In a toy quadcopter, a lithium pouch cell at up to 4.2 V lies under the copper of the flight board's underside, and this part keeps the two apart electrically if the cell swells. Taking the craft's centre as datum, the board is 31 mm long, the cell may lie anywhere within 10.3 mm either side, slides in under one end and comes to rest past the other; screw heads 2.7 mm across sit at (13.5, 6.7) and (−13.5, −6.7), soldered lead holes begin 12.2 mm out, and plastic ledges pass 0.5 mm below the board. Yearly need: 200,000.

Only 0.5 mm is free above the ledges, so a film does the job: PET, 0.25 mm thick, which leaves 0.25 mm of air. It is self-adhesive and needs no fastener in that gap.

The width has a narrow window. At 22 mm it covers the cell's widest position by 0.7 mm on each side, and stays 1.15 mm clear of the screw heads and 1.2 mm of the lead holes, so it can go on after soldering. At 30 mm long it leaves 0.5 mm of board at each end as tolerance for placing it by hand.

The corners are rounded to 2 mm, since a sharp corner of film is the first to lift. A plain outline without holes can be cut from strip on a steel-rule die.

CAD program (build123d, mm):

```python
"""Cell pad. Self-adhesive insulating film on the board's underside; the bay's ledges keep the cell 1.3 below it."""

from build123d import *

PAD_W, PAD_L, PAD_T, PAD_R = 22, 30, 0.25, 2

with BuildPart() as pad:
    with BuildSketch():
        RectangleRounded(PAD_W, PAD_L, PAD_R)
    extrude(amount=PAD_T)

result = pad.part
```
